A robot carries two grippers on a long welded beam. This part joins the beam to the robot's tool flange.

Sizes from the flange's centre:
- Flange to ISO 9409-1-125-6-M10: six M10 on a 125 mm circle, and a 10 mm dowel 62.5 mm out, square to the beam. The dowel is pressed into this part.
- A centring plug with a 25.04 mm shank, pressed in at the middle.
- A rotary air union on the same face, held by four M5 screws on a 172 mm circle, 30° either side of the beam's length.
- Two upright side plates, 6 mm thick and 140 mm apart outside, welded underneath.
- Cross walls 92 mm out and cover plates from 260 mm out, welded on underneath.

Load: up to 1,620 N, with moments of 921 N m in bending and 461 N m in twist. 3,000 a year.

This part spreads the flange's bolt forces into two welded webs, so it wants to be a thick flat plate. A moment of 921 N m on six bolts gives at most 4 x 921 / (6 x 0.125) = 4,900 N in one of them, which 12 mm of S235 takes. The worst place is a bolt on the beam's centre line, 64 mm from either web. Reckoned as a simple beam across the webs, a strip 60 mm wide, less the 11 mm hole, bears 4,900 x 0.128 / 4 = 157 N m there, which is about 133 MPa against a yield of 235.

It is 140 mm wide, flush with the side plates' outer faces, and 600 mm long. Its ends therefore overlap the cover plates by 40 mm, enough for a weld.

Flush edges leave no ledge for a fillet outside, and inside, the heads of four M10 screws stand only 1.9 mm from the side plates, where a 4 mm fillet would lift them. The side plates' designer is therefore asked for a 4 mm bevel at 45° on the outer top edge, from 15 to 45 mm either side of the middle, which is welded from outside and ground flush. The fillets inside start beyond it. Each of the four screws then has 30 mm of weld beside it, on which 4,900 N is 4,900 / (30 x 4) = 41 MPa.

The laser cuts the outline. The flange's holes are drilled, because position matters there: six of 11 mm for the M10 bolts and four of 5.5 mm for the union. The plug's hole is reamed to 25 mm. The dowel's is reamed to 9.97 mm, because the dowel must stay in it when the beam comes off the flange.

The dowel's hole reaches 67.5 mm out. That leaves 2.5 mm of wall at the plate's edge, and 3.5 mm of the hole lies over a side plate, so a weld there would pull it out of size and place. Before welding, the dowel's and the plug's holes are therefore only drilled, to 9 and 24 mm, and the weld stops 15 mm either side of the dowel. A reamer follows the hole that it finds, so both are then bored true, to 9.7 and 24.7 mm, and reamed, all from above in one setting. The dowel sits 10 mm deep, so its bore is 11 mm deep and ends 1 mm above the side plate.

The model shows the plate with both holes finished, and leaves out the side plates and their bevels.

The model, in build123d:

```python
"""Beam top.

x runs along the beam. The origin is on the underside, where the side plates are welded; the flange's centre is above it, on the top face at z = 12.
"""

import math
from typing import NamedTuple
from build123d import *

class Flat(NamedTuple):
    """A milled face: size is (width, height), or a diameter with the opening or the spigot in its middle."""
    name: str
    way: str
    level: float
    at: list
    size: object
    opening: float = 0
    spigot: float = 0
    frame: Location = Location()


class Seat(NamedTuple):
    """A bore with a lead-in chamfer; cored is the diameter that is open before it is cut."""
    name: str
    way: str
    level: float
    at: list
    d: float
    depth: float
    cored: float = 0
    lead: float = 0.8


class Band(NamedTuple):
    """A rim that is turned true, as the datum for later set-ups."""
    name: str
    way: str
    level: float
    at: list
    d: float
    depth: float


class Slot(NamedTuple):
    """A milled slot with round ends: straight between two places, or an arc through three."""
    name: str
    way: str
    level: float
    at: list
    width: float
    depth: float


class Groove(NamedTuple):
    """A groove in a face for the O-ring of that bore."""
    name: str
    way: str
    level: float
    at: list
    bore: float


class Holes(NamedTuple):
    """Drilled, tapped or reamed holes; sink is a counterbore or spot face (diameter, height) above them."""
    name: str
    way: str
    level: float
    at: list
    d: float
    depth: float
    kind: str = "drilled"
    sink: tuple = ()
    fine: float = 0
    frame: Location = Location()

    @property
    def pitch(self):
        return self.fine or PITCH[self.d]


def polar(r, angle, about=(0, 0)):
    return about[0] + r * math.cos(math.radians(angle)), about[1] + r * math.sin(math.radians(angle))


def ring(d, count, first=0, about=(0, 0)):
    return [polar(d / 2, first + 360 * k / count, about) for k in range(count)]


def groups(d, middles, count, step):
    return [polar(d / 2, middle + step * (k - (count - 1) / 2)) for middle in middles for k in range(count)]


PITCH = {4: 0.7, 5: 0.8, 6: 1, 8: 1.25, 10: 1.5, 12: 1.75, 16: 2, 20: 2.5}  # ISO 261, coarse
CLEAR = {4: 4.5, 5: 5.5, 6: 6.6, 8: 9, 10: 11, 12: 13.5, 16: 17.5, 20: 24}  # ISO 273
GROOVE_WIDTH = 4
GROOVE_DEPTH = 2.3
CENTRE = [(0, 0)]
STOCK = 3  # left on cast faces for machining
DRILL_POINT, JIG_POINT = 140, 118
HAND = 215
DOWEL = (10, 20)  # ISO 8734
DOWEL_DEPTH, DOWEL_GRIP = DOWEL[1] / 2 + 1, 0.03  # a dowel that is not shut in has its hole this much under size
TOOL_TAPS = Holes("tool threads", "-Z", -HAND, ring(125, 6), 10, 24, "tapped")
TOOL_DOWEL = Holes("tool dowel", "-Z", -HAND, [polar(62.5, 90)], DOWEL[0], DOWEL_DEPTH, "reamed")
BEAM_TOP = (600, 140, 12)
UNION_TAPS = Holes("union screws", "-Z", 0, groups(172, (0, 180), 2, 60), 5, 10, "tapped")
# The dowel's and the plug's holes are drilled to 9 and 24 mm before welding, then bored and reamed from above.
BEAM_TOP_HOLES = [Holes("flange bolts", "-Z", 0, TOOL_TAPS.at, CLEAR[10], BEAM_TOP[2] + 1),
                  Holes("dowel's first hole", "-Z", 0, TOOL_DOWEL.at, 9, BEAM_TOP[2] + 1),
                  Seat("dowel", "+Z", BEAM_TOP[2], TOOL_DOWEL.at, DOWEL[0] - DOWEL_GRIP, DOWEL_DEPTH, 9, 0),  # ends above the side plate
                  Holes("union screws", "-Z", 0, UNION_TAPS.at, CLEAR[5], BEAM_TOP[2] + 1),
                  Holes("centring plug", "-Z", 0, CENTRE, 25, BEAM_TOP[2] + 1, "reamed")]
WAYS = {"+X": (1, 0, 0), "-X": (-1, 0, 0), "+Y": (0, 1, 0), "-Y": (0, -1, 0), "+Z": (0, 0, 1), "-Z": (0, 0, -1)}
ON = (Align.CENTER, Align.CENTER, Align.MIN)
CUT = Mode.SUBTRACT


def point(way, level, at=(0, 0)):
    a, b = at
    return Vector({"X": (level, a, b), "Y": (a, level, b), "Z": (a, b, level)}[way[-1]])


def spot(way, level, at=(0, 0)):
    """The place whose z looks along way."""
    return Location(Plane(point(way, level, at), x_dir=(0, 1, 0) if "X" in way else (1, 0, 0), z_dir=WAYS[way]))


def corners(points):
    """A sketch of a polygon; a third number rounds that corner."""
    with BuildSketch() as sketch:
        Polygon(*[p[:2] for p in points], align=None)
        for a, b, *radius in points:
            if radius:
                fillet(sketch.vertices().sort_by_distance((a, b, 0))[0], radius[0])
    return sketch.sketch


def pad(at, width, height, radius=0):
    with BuildSketch() as sketch:
        with Locations(at):
            if radius:
                RectangleRounded(width, height, radius)
            else:
                Rectangle(width, height)
    return sketch.sketch


def slot(places, width):
    with BuildSketch() as sketch:
        if len(places) == 3:
            SlotArc(Edge.make_three_point_arc(*places), width)
        else:
            SlotCenterPoint((Vector(places[0]) + Vector(places[1])) / 2, places[1], width)
    return sketch.sketch


def prism(sketch, axis, start, end, draft=0, edge=0, both=False, mode=Mode.ADD):
    """Extrudes a sketch along an axis, with draft, and rounds its far edge (or both)."""
    plane = {"X": Plane.YZ.offset(start), "Y": Plane.XZ.offset(-start), "Z": Plane.XY.offset(start)}[axis]
    way = point(axis, end - start).normalized()
    with BuildPart(mode=Mode.PRIVATE) as feature:
        for face in (plane * sketch).faces():
            extrude(face if face.normal_at().dot(way) > 0 else -face, amount=abs(end - start), taper=draft)
        if edge:
            ends = feature.faces().group_by(Axis((0, 0, 0), way))
            fillet(ends[-1].edges() + (ends[0].edges() if both else []), edge)
    add(feature.part, mode=mode)


def turned(profile, way="+Z", at=(0, 0), mode=Mode.ADD):
    """Revolves a profile of (radius, level) about an axis."""
    with BuildPart(mode=Mode.PRIVATE) as feature:
        revolve(Plane.XZ * corners(profile), Axis.Z)
    add(spot(way, 0, at) * feature.part, mode=mode)


def tube(bore, d, start, end, way="+Z", at=(0, 0), mode=Mode.ADD):
    turned([(bore / 2, start), (d / 2, start), (d / 2, end), (bore / 2, end)], way, at, mode)


def drill_of(holes):
    """The drill's diameter, and the depth to which it is full."""
    if holes.kind == "tapped":
        return round(holes.d - holes.pitch + 0.01, 1), holes.depth + 2 * holes.pitch
    return (round(holes.d - 0.3, 1), holes.depth + 2) if holes.kind == "reamed" else (holes.d, holes.depth)


def cutter(cut):
    """The metal that one machined feature takes away, about its own place."""
    with BuildPart(mode=Mode.PRIVATE) as tool:
        if isinstance(cut, Holes):
            d, depth = drill_of(cut)
            tip = d / 2 / math.tan(math.radians((JIG_POINT if "jig" in cut.kind else DRILL_POINT) / 2))
            mouth = [(cut.d / 2, 0), (cut.sink[0] / 2, 0), (cut.sink[0] / 2, cut.sink[1]), (0, cut.sink[1])] if cut.sink else [(cut.d / 2, 1), (0, 1)]
            step = [(d / 2, -cut.depth), (cut.d / 2, -cut.depth)] if d < cut.d else []
            turned([(0, -depth - tip), (d / 2, -depth), *step, *mouth])
        elif isinstance(cut, Seat):
            r = cut.d / 2
            lead = [(r, -cut.lead), (r + cut.lead, 0)] if cut.lead else []
            turned([(0, -cut.depth), (r, -cut.depth), *lead, (r + cut.lead, 1), (0, 1)])
        elif isinstance(cut, Band):
            tube(cut.d, cut.d + 4 * STOCK, -cut.depth, 1)
        elif isinstance(cut, Groove):
            ring_groove(cut.bore, 0, -1, Mode.ADD)
        elif isinstance(cut.size, tuple):
            Box(*cut.size, STOCK + 1, align=ON)
        else:
            tube(cut.spigot, cut.size, 0, 3 * STOCK if cut.spigot else STOCK + 1)
    return tool.part


def places(cut):
    frame = cut.frame if isinstance(cut, (Flat, Holes)) else Location()
    return [frame * spot(cut.way, cut.level, at) for at in cut.at]


def machine(*cuts):
    """Slots and faces first, then bores, then holes."""
    for cut in cuts:
        if isinstance(cut, Slot):
            out = sum(WAYS[cut.way])
            prism(slot(cut.at, cut.width), cut.way[1], cut.level + out, cut.level - out * cut.depth, mode=CUT)
    for kind in (Flat, Band, Seat, Groove, Holes):
        tools = [(cutter(cut), places(cut)) for cut in cuts if isinstance(cut, kind)]
        if tools:
            add([place * tool for tool, where in tools for place in where], mode=CUT)


def ring_groove(bore, level, inward, mode=CUT):
    tube(bore - 1, bore - 1 + 2 * GROOVE_WIDTH, *sorted((level, level + inward * GROOVE_DEPTH)), mode=mode)


length, width, thick = BEAM_TOP
with BuildPart() as part:
    prism(pad((0, 0), length, width, 6), "Z", 0, thick)
    machine(*BEAM_TOP_HOLES)

result = part.part
```
